Design the fixed housing of a lockable outdoor swinghandle, 20,000 a year, which carries the shaft, takes the folded lever and gives its latch a hold against 750 N outward. From the shaft's axis and the door's outside face, the door, 2 to 6 mm thick, has a 27 mm hole, 8.5 mm holes at (16.5, 16.5) and (-16.5, -16.5), and a 40.5 mm square opening centred 105 below; M5 screws enter from behind at those small holes and at (15, -120) and (-15, -90), and 3 mm foam seals against the door, squeezed by a third. The shaft has a 13.92 mm journal with a 1.5 mm O-ring at -3, a 24 mm flange with its back at +5, and a stop washer at -10.8 with two 45° lugs, 26 mm across, for a 90° turn; the lever is 33.3 wide with its back at +17 and its round tip centred at -122.5, its lock case fills 30.8 mm of width from -67.8 to -125.2, save within 7.4 mm of (15.6, -120.6) and (-15.6, -89.4) and straight below the first, and the latch's 13 mm nose has its front at +12.6 and ends at -64.

The housing needs a bearing, screw posts, a deep pocket and a latch ledge in one piece, so it is a zinc die casting, powder coated with hub and threads masked.

- **Pocket:** 34.6 mm wide at its floor, it leaves about 0.7 mm on each side of the lever's back. Its upper end widens to a 38 mm well, where the lever's head turns.
- **Ledge:** the floor is 2.9 mm thick and its edge lies 67 mm below the shaft, so the nose gets 3 mm of hold. Bending is about 120 MPa at 750 N.
- **Hub:** a 14 mm bore runs from +5 to -10.5. Two 45° stops on its end leave the washer 90°.
- **Posts:** all four bear on the door, and their threaded ends go 1.8 mm into its openings, so tightening doesn't bend the casting.
- **Back:** it is cored to keep the walls even, with a 2 mm deep seat for the foam.

Shallow recesses in flanks and brow need three slides.

The model, in CadQuery:

```python
"""Dish: X across, Y up from its foot, Z out of the door's face. The shaft's axis, the brief's datum, is at Y = 137.5."""

import math
import cadquery as cq

DRAFT, CORE_DRAFT = 1, 2  # degrees, outside and inside
SHAFT_Y = 137.5
CAP_Y = SHAFT_Y - 105  # the door's openings for shaft and lock are 105 apart
TIP_Y = 15  # centre of the lever's round tip
GAP = 1.8  # the posts' threaded ends reach so far into the door, which is 2 to 6 thick
DISH_L, DISH_W, SKIRT, HEAD_R, FOOT_R = 165, 54, 6.5, 5, 10
RIM_Z, RIM_Y, RIM_BOW = 25.9, 30, 1400  # the front is an arc: its height, where it is highest, its radius
DISH_ROWS = [(0, DISH_W, DISH_L, HEAD_R, -0.5, FOOT_R), (0.5, 50.5, 163.5, 15, -2.5, 13.5), (1, 43.5, 159.5, 21.5, -7.5, 21.5)]
RECESS_DEPTHS, RECESS_SLOPE = (0.6, 1.1, 1.1), 30  # depth at each of the three outlines
FLANK_X, FLANK_RECESS = 20, [(146, -1), (146, 6), (136, 19), (80, 22.3), (26.5, 22.7), (23, 14), (22, 6), (22, -1)]  # Y, Z
BROW_Y, BROW_RECESS = 159, [(9.5, -1), (9.5, 6), (7, 14.3), (0, 13.5)]  # X, Z
POCKET_W, FLOOR_Z, POCKET_DRAFT, RIM_EDGE = 34.6, 15.5, 1.5, 0.6
WELL_D, WELL_Z = 38, 5  # round end of the pocket, where the lever's head turns
NOTCH_W, NOTCH_Y, NOTCH_Z = 20.5, 8.5, 10  # for a finger under the lever's tip; a wall shuts it off from the lock
LEDGE_Y, LEDGE_Z = 70.5, 12.6  # the catch hooks behind it
WINDOW_W, WINDOW_Y, WINDOW_R, FUNNEL = 32.4, 11.5, 2.5, 10  # opening in the floor for the lock; its sloping sides lead the lever in
BAY_W, BAYS = 45, [(11, 75, 11), (78, 93.5, 3), (96, 111, 3)]  # cored from the back: from, to, corner radius
FOOT_BAY_Y, FOOT_BAY_R, FOOT_WALL = 4.5, 15, 2.5
HEAD_BAY_Y, HEAD_BAY_Z, HEAD_WALLS, WELL_WALL, WELL_BACK = 113.5, 12, (3.5, 2.9, 2.9), 1.5, 1
CORNER_CORE, CORNER_CORE_D, CORNER_CORE_Z = 21.3, 2, 7.5  # a pin thins the corner behind the upper post
HUB_D, HUB_Z, BORE_D, LEAD_IN = 26, -10.5, 14, 1.5
STOP_ANGLE = 45
STOP_H = 2.5
END_PLAY = 0.3
POST_D, POST_TIE, TAP_DEPTH, DRILL_DEPTH = 10, 7, 12, 13.5  # M5, ISO 261, tightened to 2 N m
HEAD_PITCH, HEAD_POST_D, SPIGOT_D = 16.5, 11, 8  # these posts bear on the door, whose holes are 8.5 for their spigots and 27 for the hub
CAP_PITCH = 15  # these posts stand in two corners of the door's square cut-out
CAP_FOOT_D, CAP_FOOT_PITCH = 12.4, 15.6  # and their feet bear on the door round those corners
HEAD_POSTS = [(s * HEAD_PITCH, SHAFT_Y + s * HEAD_PITCH) for s in (1, -1)]
CAP_POSTS = [(s * CAP_PITCH, CAP_Y - s * CAP_PITCH) for s in (1, -1)]
CAP_FEET = [(s * CAP_FOOT_PITCH, CAP_Y - s * CAP_FOOT_PITCH) for s in (1, -1)]
SEAL_SEAT = 2
SEAL_EDGE = 1.6
STOP_WASHER_D = 19.5


def level(z, y=0):
    return cq.Workplane("XY", origin=(0, y, z))


def rounded(width, low, high, low_r, high_r):
    """A rectangle from low to high in Y, with one radius for its lower and one for its upper corners."""
    outline = cq.Sketch().push([(0, (low + high) / 2)]).rect(width, high - low).reset()
    outline = outline.vertices(">Y").fillet(high_r).reset()
    return outline.vertices("<Y").fillet(low_r).reset()


def cone(d, z0, z1, x=0, y=0, draft=CORE_DRAFT):
    """A drafted boss or core pin, d across at z0, that widens toward z1."""
    height = abs(z1 - z0)
    top_r = d / 2 + height * math.tan(math.radians(draft))
    return cq.Workplane(obj=cq.Solid.makeCone(d / 2, top_r, height, cq.Vector(x, y, z0), cq.Vector(0, 0, z1 - z0)))


def tapped_hole(d, pitch, tap, drill):
    """A blind thread that enters along +Z from the origin."""
    core = (d - pitch) / 2
    profile = [(0, 0), (d / 2, 0), (d / 2, tap), (core, tap), (core, drill), (0, drill + 0.6 * core)]
    return cq.Workplane("XZ").polyline(profile).close().revolve(360, (0, 0), (0, 1))


def dish_section(share, width, top, top_r, bottom, bottom_r, inset, z=SKIRT):
    """One outline of the dish, arched by its share of the rim's bow."""
    outline = rounded(width - 2 * inset, bottom + inset, top - inset, bottom_r - inset, top_r - inset)
    if not share:
        return outline.faces().val().moved(cq.Location((0, 0, z)))
    radius = RIM_BOW / share
    axis = cq.Plane(
        origin=(-DISH_W, RIM_Y, SKIRT + share * (RIM_Z - SKIRT) - radius), xDir=(0, 0, -1), normal=(1, 0, 0)
    )
    bow = cq.Workplane(axis).circle(radius).extrude(2 * DISH_W)
    return level(z).placeSketch(outline).extrude(RIM_Z).intersect(bow, clean=False).faces(">Z").val()


def loft_faces(sections):
    """The four-sided faces that join the outlines of these sections, without the ends."""
    loft = cq.Solid.makeLoft([section.outerWire() for section in sections])
    return [face for face in loft.Faces() if len(face.Edges()) == 4]


def dish_form(insets=(0, 0, 0)):
    """The dish's outer form; with insets, the floor of its recesses or the inside of its wall."""
    back = dish_section(*DISH_ROWS[0], insets[0], z=0)
    drafted = (insets[0] + SKIRT * math.tan(math.radians(DRAFT)), *insets[1:])
    sections = [dish_section(*row, inset) for row, inset in zip(DISH_ROWS, drafted)]
    skirt = loft_faces([back, sections[0]])
    flanks = loft_faces(sections)
    shell = cq.Shell.makeShell([back, *skirt, *flanks, sections[-1]])
    return cq.Workplane(obj=cq.Solid.makeSolid(shell).fix())


def recess_cutter(plane, outline, height):
    """A cutter that widens from its outline at the recesses' slope and keeps its corners sharp."""
    inner = outline.reset().faces().val().outerWire()
    spread = abs(height) * math.tan(math.radians(RECESS_SLOPE))
    outer = inner.offset2D(spread, "intersection")[0].moved(cq.Location((0, 0, height)))
    return cq.Workplane(obj=cq.Solid.makeLoft([inner, outer]).moved(plane.location))


def dish_recesses():
    """The two recesses in the flanks and the one in the brow."""
    p = FLANK_RECESS
    outline = (
        cq.Workplane()
        .moveTo(*p[0])
        .lineTo(*p[1])
        .lineTo(*p[2])
        .threePointArc(p[3], p[4])
        .threePointArc(p[5], p[6])
        .lineTo(*p[7])
        .close()
        .val()
    )
    outline = cq.Sketch().face(outline).vertices(">>Y or >>Y[-2]").fillet(1)
    flank = recess_cutter(cq.Plane.named("YZ", (FLANK_X, 0, 0)), outline, 20)
    low, side, top, dip = BROW_RECESS
    outline = (
        cq.Workplane()
        .moveTo(*low)
        .lineTo(*side)
        .lineTo(*top)
        .threePointArc(dip, (-top[0], top[1]))
        .lineTo(-side[0], side[1])
        .lineTo(-low[0], low[1])
        .close()
        .val()
    )
    outline = cq.Sketch().face(outline).vertices(">Y").fillet(0.5)
    brow = recess_cutter(cq.Plane.named("XZ", (0, BROW_Y, 0)), outline, -20)
    floor = dish_form(RECESS_DEPTHS)
    return [cutter.cut(floor) for cutter in (flank, flank.mirror("YZ"), brow)]


def dish_well():
    return cone(WELL_D, WELL_Z, RIM_Z, y=SHAFT_Y, draft=POCKET_DRAFT).edges("<Z").fillet(1)


def lock_window():
    """The outline of the floor's window, which passes round the two lower posts."""
    radius, (x, y), (x2, y2) = CAP_FOOT_D / 2 + 0.4, *CAP_FEET
    side = WINDOW_W / 2
    reach = math.sqrt(radius**2 - (side - x) ** 2)  # from a post's centre to where its clearance meets the side
    slant = radius * math.sqrt(0.5)
    outline = (
        cq.Workplane()
        .moveTo(-side, WINDOW_Y)
        .lineTo(x - radius, WINDOW_Y)
        .lineTo(x - radius, y)
        .threePointArc((x - slant, y + slant), (side, y + reach))
        .lineTo(side, LEDGE_Y)
        .lineTo(-side, LEDGE_Y)
        .lineTo(-side, y2 + reach)
        .threePointArc((x2 + radius, y2), (-side, y2 - reach))
        .close()
        .val()
    )
    return cq.Sketch().face(outline).vertices("not >>Y[1]").fillet(WINDOW_R)


def dish_front():
    """The dish as the front half of its die forms it."""
    pocket = (
        level(FLOOR_Z, (TIP_Y + SHAFT_Y) / 2)
        .slot2D(SHAFT_Y - TIP_Y + POCKET_W, POCKET_W, 90)
        .extrude(RIM_Z, taper=-POCKET_DRAFT)
        .edges("<Z")
        .fillet(0.5)
    )
    dish = dish_form().cut(pocket).cut(dish_well())
    mouth = [edge for wire in dish.faces(">Z").val().innerWires() for edge in wire.Edges()]
    dish = dish.newObject(mouth).fillet(RIM_EDGE)
    foot = cq.Plane(origin=(0, 0, 0), xDir=(1, 0, 0), normal=(0, 1, -math.tan(math.radians(DRAFT))))
    dish = dish.intersect(cq.Workplane(foot).rect(2 * DISH_L, 2 * DISH_L).extrude(2 * DISH_L))  # flat foot
    notch = rounded(NOTCH_W, -NOTCH_Y, NOTCH_Y, 1, 1)
    dish = dish.cut(level(NOTCH_Z).placeSketch(notch).extrude(RIM_Z, taper=-POCKET_DRAFT))
    dish = dish.cut(level(LEDGE_Z).placeSketch(lock_window()).extrude(FLOOR_Z - LEDGE_Z, taper=-FUNNEL))
    return dish.cut(cone(BORE_D - 1, WELL_Z - LEAD_IN, WELL_Z, y=SHAFT_Y, draft=35))  # lead-in for the O-ring


def dish_seal_outline(edge):
    return rounded(DISH_W - 2 * edge, edge, DISH_L - edge, FOOT_R - edge, HEAD_R - edge)


def dish_hollows():
    """What is cored out of the dish's back."""
    hollows = level(0).placeSketch(dish_seal_outline(SEAL_EDGE)).extrude(SEAL_SEAT, taper=5)
    for low, high, corner in BAYS:
        bay = rounded(BAY_W, low, high, corner, corner)
        hollows = hollows.union(level(SEAL_SEAT).placeSketch(bay).extrude(LEDGE_Z - SEAL_SEAT, taper=CORE_DRAFT))
    hollows = hollows.edges(">Z").fillet(0.8)
    hollows = hollows.union(level(LEDGE_Z).placeSketch(lock_window()).extrude(SEAL_SEAT - LEDGE_Z, taper=-DRAFT))

    # along the foot, it passes under the notch
    wall = rounded(BAY_W + 2 * FOOT_WALL, NOTCH_Y, NOTCH_Y + DISH_L, FOOT_BAY_R, FOOT_BAY_R)
    outline = dish_seal_outline(FOOT_BAY_Y).face(wall.faces().val().outerWire(), mode="s")
    outline = outline.reset().vertices(">Y").fillet(1.2)  # rounds its ends
    foot_bay = level(SEAL_SEAT).placeSketch(outline).extrude(LEDGE_Z - SEAL_SEAT, taper=CORE_DRAFT)
    foot_bay = foot_bay.cut(
        level(NOTCH_Z - FOOT_WALL, NOTCH_Y)
        .rect(NOTCH_W + 2 * FOOT_WALL, 2 * NOTCH_Y)
        .extrude(LEDGE_Z, taper=-CORE_DRAFT)
    )
    hollows = hollows.union(foot_bay)

    # round the well, it follows the outer form and leaves the posts tied to the walls
    corner = HEAD_PITCH - POST_TIE / 2 + BAY_W / 2
    x, y = HEAD_POSTS[1]
    outline = (
        rounded(BAY_W, HEAD_BAY_Y, SHAFT_Y + BAY_W / 2, 3, 3)
        .push([(corner, SHAFT_Y + corner)])
        .rect(BAY_W, BAY_W, mode="s")
        .reset()
        .push([(x - BAY_W / 2, y)])
        .rect(BAY_W, POST_TIE, mode="s")
        .reset()
    )
    head_bay = (
        level(SEAL_SEAT)
        .placeSketch(outline)
        .extrude(HEAD_BAY_Z - SEAL_SEAT, taper=CORE_DRAFT)
        .intersect(dish_form(HEAD_WALLS))
        .cut(cone(WELL_D + 2 * WELL_WALL, SEAL_SEAT, HEAD_BAY_Z, y=SHAFT_Y))
    )
    hollows = hollows.union(head_bay)
    return hollows.union(cone(CORNER_CORE_D, CORNER_CORE_Z, SEAL_SEAT, CORNER_CORE, SHAFT_Y + CORNER_CORE))


def dish_bosses():
    """Bearing hub with its foot and its two stops, and four screw posts."""
    bosses = cone(HUB_D, HUB_Z, SEAL_SEAT, y=SHAFT_Y, draft=DRAFT)
    bosses = bosses.union(cone(WELL_D + WELL_WALL, WELL_BACK, SEAL_SEAT, y=SHAFT_Y))
    lugs = lug_ring(STOP_WASHER_D + 1, HUB_D - 0.4, STOP_ANGLE)
    bosses = bosses.union(level(HUB_Z, SHAFT_Y).placeSketch(lugs).extrude(-STOP_H - END_PLAY, taper=DRAFT))
    for x, y in HEAD_POSTS:
        bosses = bosses.union(cone(SPIGOT_D, -GAP, 0, x, y, DRAFT))
        bosses = bosses.union(cone(HEAD_POST_D, 0, HEAD_BAY_Z, x, y, DRAFT))
    for post, foot in zip(CAP_POSTS, CAP_FEET):
        bosses = bosses.union(cone(POST_D, -GAP, 0, *post, DRAFT))
        bosses = bosses.union(cone(CAP_FOOT_D, 0, LEDGE_Z, *foot, DRAFT))
    # ties from those feet to the walls
    ties = (
        level(SEAL_SEAT)
        .pushPoints([(math.copysign(BAY_W / 2 - 2.5, x), y) for x, y in CAP_FEET])
        .rect(POST_TIE, POST_TIE)
        .extrude(LEDGE_Z - SEAL_SEAT, taper=-DRAFT)
    )
    (x, y), width, length = CAP_FEET[0], CAP_FOOT_D / 2 - 0.5, CAP_FOOT_D / 2 + 1
    foot_tie = (
        level(SEAL_SEAT)
        .moveTo(x - width / 2, y - length / 2)
        .rect(width, length)
        .extrude(LEDGE_Z - SEAL_SEAT, taper=-DRAFT)
    )
    return bosses.union(ties).union(foot_tie)


def lug_ring(inner, outer, angle):
    """Two opposite sectors of a ring, each so many degrees wide, about the Y axis."""
    x, y = math.sin(math.radians(angle / 2)) / 2, math.cos(math.radians(angle / 2)) / 2
    lug = (
        cq.Workplane()
        .moveTo(-x * inner, y * inner)
        .threePointArc((0, inner / 2), (x * inner, y * inner))
        .lineTo(x * outer, y * outer)
        .threePointArc((0, outer / 2), (-x * outer, y * outer))
        .close()
        .val()
    )
    return cq.Sketch().face(lug).face(lug.rotate(cq.Vector(0, 0, 0), cq.Vector(0, 0, 1), 180))


dish = dish_front()
for recess in dish_recesses():
    dish = dish.cut(recess)
dish = dish.cut(dish_hollows()).union(dish_bosses()).cut(dish_well())
dish = dish.cut(level(WELL_Z, SHAFT_Y).circle(BORE_D / 2).extrude(HUB_Z - WELL_Z))
thread = tapped_hole(5, 0.8, TAP_DEPTH, DRILL_DEPTH)
for x, y in HEAD_POSTS + CAP_POSTS:
    dish = dish.cut(thread.translate((x, y, -GAP)))

result = dish
```
